Design the large gear that passes a motor's torque to the hollow input of a robot's main reducer. One per robot, 300 robots a year.

Heights are from the input's flange face, upward.
- The flange is 90 mm across, with a 60 mm spigot and six M5 threads on a 78 mm circle.
- The hardened pinion has 24 teeth, module 1.5, 20°, and spans −7 to +11 mm. Its axis is 108.75 mm away.
- The reducer's case, which does not turn with the input, ends at −11 mm.
- A bearing on the spigot begins at +13 mm.
- The surrounding bore is 188.1 mm.
- Peak torque is 36 N m in both directions, at up to 760 rpm.
- The room is filled with grease, which must be able to pass from above the gear to below it.

The centre distance fixes the teeth: 2 × 108.75 / 1.5 − 24 = 121. That makes the gear 184.5 mm across, 1.8 mm clear of the bore all round.

Peak tooth force is 36 / 0.0908 = 400 N. Over a 16 mm face, root stress is about 400 / (16 × 1.5 × 0.45) = 37 MPa, so strength is ample. Wear against a hardened pinion decides the material: 16MnCr5, turned, hobbed and case-hardened. The bore is ground afterwards, because it centres the teeth.

The face is 2 mm narrower than the pinion's, so the pinion overlaps it by 1 mm on each side.

A recess 6 mm deep underneath lets the rim hang round the flange. The teeth then span −6 to +10 mm, in line with the pinion. The screws sit in 4 mm counterbores over a 6 mm web. A raised ring lengthens the bore to +12 mm, 1 mm short of the bearing. Six 9 mm holes let grease through.

CAD program (FreeCAD, mm):

```python
"""Centre gear. z = 0 is the underside of its teeth, 6 mm below the input's flange face.

GEAR_ROOM_TOP, where the bearing begins, and WHEEL_Z, the underside of the teeth, are heights from the robot's floor.
"""

import math
import FreeCAD as App
import Part
from FreeCAD import Vector

FLOAT = 1
GEAR_ROOM_TOP = 290
MODULE = 1.5
WHEEL_TEETH = 121
WHEEL_Z = 271
WHEEL_WIDTH = 16
WHEEL_WEB = (6, 12)
WHEEL_PCD = 78
BACKLASH = 0.06
J1_BEARING = (60, 78, 10)
Z = Vector(0, 0, 1)


def tan(angle):
    return math.tan(math.radians(angle))


def polar(r, angle):
    return r * math.cos(math.radians(angle)), r * math.sin(math.radians(angle))


def turned(profile):
    """Revolves (radius, height) points about the z axis."""
    points = [Vector(r, 0, z) for r, z in profile]
    outline = Part.Face(Part.makePolygon(points + points[:1]))
    return outline.revolve(Vector(0, 0, 0), Z, 360)


CLEAR = {3: 3.4, 4: 4.5, 5: 5.5, 6: 6.6, 8: 9, 10: 11}


def ring(centre, pcd, count, start=0):
    """Evenly spaced places on a circle; the angle counts from x toward y about the z axis."""
    return [centre + Vector(*polar(pcd / 2, start + 360 * k / count), 0) for k in range(count)]


def holes(at, d, depth, over=0.5):
    """Round holes that go down from their places."""
    return [Part.makeCylinder(d / 2, depth + over, p - Z * depth) for p in at]


def tooth_gaps(teeth, start, end):
    """The gaps of a 20 degree involute gear that has a tooth on its x axis."""
    pitch = MODULE * teeth / 2
    base, root, tip = pitch * math.cos(math.radians(20)), pitch - 1.25 * MODULE, pitch + MODULE + 0.2

    def flank(r, out):
        pressure = math.acos(min(base / r, 1))
        half = (math.pi * MODULE / 2 + BACKLASH) / (2 * pitch) + math.tan(pressure) - pressure - tan(20) + math.radians(20)
        return Vector(*polar(r, 180 / teeth + out * math.degrees(half)), start)

    low = max(base, root + 0.3 * MODULE)
    outline = Part.Wire([
        Part.Arc(flank(low, -1), flank(pitch, -1), flank(tip, -1)).toShape(),
        Part.LineSegment(flank(tip, -1), flank(tip, 1)).toShape(),
        Part.Arc(flank(tip, 1), flank(pitch, 1), flank(low, 1)).toShape(),
        Part.Arc(flank(low, 1), Vector(*polar(root, 180 / teeth), start), flank(low, -1)).toShape(),
    ])
    gap = Part.Face(outline).extrude(Z * (end - start))
    return [gap.rotated(Vector(0, 0, 0), Z, 360 * k / teeth) for k in range(teeth)]


WHEEL_R, WHEEL_TOP = MODULE * (WHEEL_TEETH / 2 + 1), GEAR_ROOM_TOP - WHEEL_Z - FLOAT
WHEEL_PROFILE = [
    (WHEEL_R - 0.5, 0), (WHEEL_R, 0.5), (WHEEL_R, WHEEL_WIDTH - 0.5), (WHEEL_R - 0.5, WHEEL_WIDTH),
    (J1_BEARING[0] / 2 + 3, WHEEL_WIDTH), (J1_BEARING[0] / 2 + 3, WHEEL_TOP), (J1_BEARING[0] / 2, WHEEL_TOP), (J1_BEARING[0] / 2, WHEEL_WEB[0] + 0.5), (J1_BEARING[0] / 2 + 0.5, WHEEL_WEB[0]),
    (WHEEL_R - 17, WHEEL_WEB[0]), (WHEEL_R - 11, 0),
]
WHEEL_SCREWS = ring(Z * WHEEL_WEB[1], WHEEL_PCD, 6)

# the seam of the turned blank lies in a tooth gap, so that no tooth is split
part = turned(WHEEL_PROFILE).rotated(Vector(0, 0, 0), Z, 180 / WHEEL_TEETH)
part = part.cut(tooth_gaps(WHEEL_TEETH, 0, WHEEL_WIDTH))

# grease holes
part = part.cut(holes(ring(Z * WHEEL_WIDTH, 126, 6, 30), 9, WHEEL_WIDTH - WHEEL_WEB[0] + 1))

# counterbores
part = part.cut(holes(ring(Z * WHEEL_WIDTH, WHEEL_PCD, 6), 10, WHEEL_WIDTH - WHEEL_WEB[1]))

# screw holes
part = part.cut(holes(WHEEL_SCREWS, CLEAR[5], WHEEL_WEB[1] - WHEEL_WEB[0] + 1))

result = part
Part.show(result)
```
